A screw feeder stands on a tray and must not shift while a robot picks screws from it with a few newtons. This part stands along one long side of the feeder and holds it sideways. The feeder is 118 mm wide and 200 mm long, weighs about 3 kg, and its case begins 8 mm above the tray. The tray is 140 mm wide, with holes for M4 screws from below, 65 mm from its centreline and 85 mm to each side of the feeder's middle. A moving table passes 77 mm from the centreline, so nothing may stick out past the tray. Yearly need: 400.

Feeders get taken off for cleaning and repair, so the bar holds by set screws that a key loosens in seconds. Two M5 threads go across it, 65 mm to each side of the middle and 14 mm up, where they meet the case 6 mm above its lower edge.

The bar is 10 mm wide and stands on the tray's edge. That leaves 1 mm beside the feeder, and a set screw 10 mm long ends inside the bar's outer face, clear of the table. It is 20 mm high, which gives room for M4 threads 10 mm deep from below, and 204 mm long.

It is milled from 6061 and anodised, with the threads masked. The same bar fits either side of the feeder.

The model, in CadQuery:

```python
"""Feeder bar. Its set screws hold the feeder; across the robot, the pick-up point is taught."""

import cadquery as cq

FEEDER_L = 200
BAR_W = 10
BAR_H = 20
BAR_BOLT_YS = (-85, 85)
BAR_SCREW_YS = (-65, 65)
BAR_SCREW_Z = 14
PITCH = {3: 0.5, 4: 0.7, 5: 0.8, 6: 1, 8: 1.25}
POINT = 0.3                     # a 118 degree drill's point, in diameters


def tap(m, depth):
    """Blind threads, drilled three pitches deeper."""
    d = m - PITCH[m]
    drilled = depth + 3 * PITCH[m]
    return (
        cq.Workplane("XZ")
        .polyline([
            (0, 0),
            (m / 2, 0),
            (m / 2, depth),
            (d / 2, depth),
            (d / 2, drilled),
            (0, drilled + POINT * d),
        ])
        .close()
        .revolve(360, (0, 0), (0, 1))
    )


bar = (
    cq.Workplane("XY")
    .box(BAR_W, FEEDER_L + 4, BAR_H, centered=(True, True, False))
    .faces(">X")
    .workplane(origin=(0, 0, 0))
    .pushPoints([(y, BAR_SCREW_Z) for y in BAR_SCREW_YS])
    .hole(5)
)
for y in BAR_BOLT_YS:
    bar = bar.cut(tap(4, 10).translate((0, y, 0)))

result = bar
```
